A breathable membrane in the lid of a robot's equipment compartment needs a guard. The guard must let air through while keeping fingers, twigs and direct jets off the membrane, and nothing may stand above the lid.

It lies in a round recess 115.4 mm across. With the 0.5 mm membrane in place, 1 mm of depth remains. The membrane covers two openings in the lid, which together fill a 99 mm circle apart from a 34 mm bar along x through the middle. A 19 mm cable port passes through lid and membrane at x = −28 mm from the recess's centre, and it must stay usable.

There is no load beyond a hand leaning on the lid. It lives outdoors, in sun and rain, in plain view on top of the product. 250 a year.

I cut the guard from sintered stainless steel filter sheet (316L), 1 mm thick and of 10 µm grade, which fills the remaining depth and ends flush. At 115 mm across it drops into the recess with 0.2 mm all round and is bonded to the membrane, so no screw has to pierce it.

The guard has no slots: air passes the sheet's winding pores over the whole 44 cm² of the openings, and a finger, a twig or a jet finds no straight way through. Aluminium sheet with 49 slots, each 18 × 1 mm, would keep out fingers and twigs but not jets: all its slots would run straight down onto the membrane, and under 32 of them nothing would back it.

The guard is bonded to the membrane only in a band 6 mm wide along the rim and one 4 mm wide round the port, so that no glue closes the pores over the openings. Round the port, thin epoxy first fills the pores through the whole thickness: a cable gland's sealing ring needs tight metal under it, or water would creep through the sheet beneath the ring and into the port. Glue also fills the 0.2 mm gap at the edge, and keeps the steel from touching the aluminium lid and corroding it in the rain.

Bare pores would soak up rain and hold it against the air. Before bonding, the sheet therefore gets a water-repellent fluorosilane treatment, with the two glue bands and the edge masked, and rain runs off over the flush lid. A hand's 200 N, spread over 50 cm², stresses it to about 32 MPa across the 32.5 mm openings, which such sheet bears.

CAD program (CadQuery, mm):

```python
"""Vent disc."""

import cadquery as cq

PORT_D = 19
CENTRE_PORT = (-28, 0)
VENT_D = 115
VENT_T = 1  # sintered filter sheet: air passes its pores, so it has no slots

disc = (
    cq.Workplane("XY")
    .circle(VENT_D / 2)
    .moveTo(*CENTRE_PORT)
    .circle(PORT_D / 2)
    .extrude(VENT_T)
)

result = disc
```
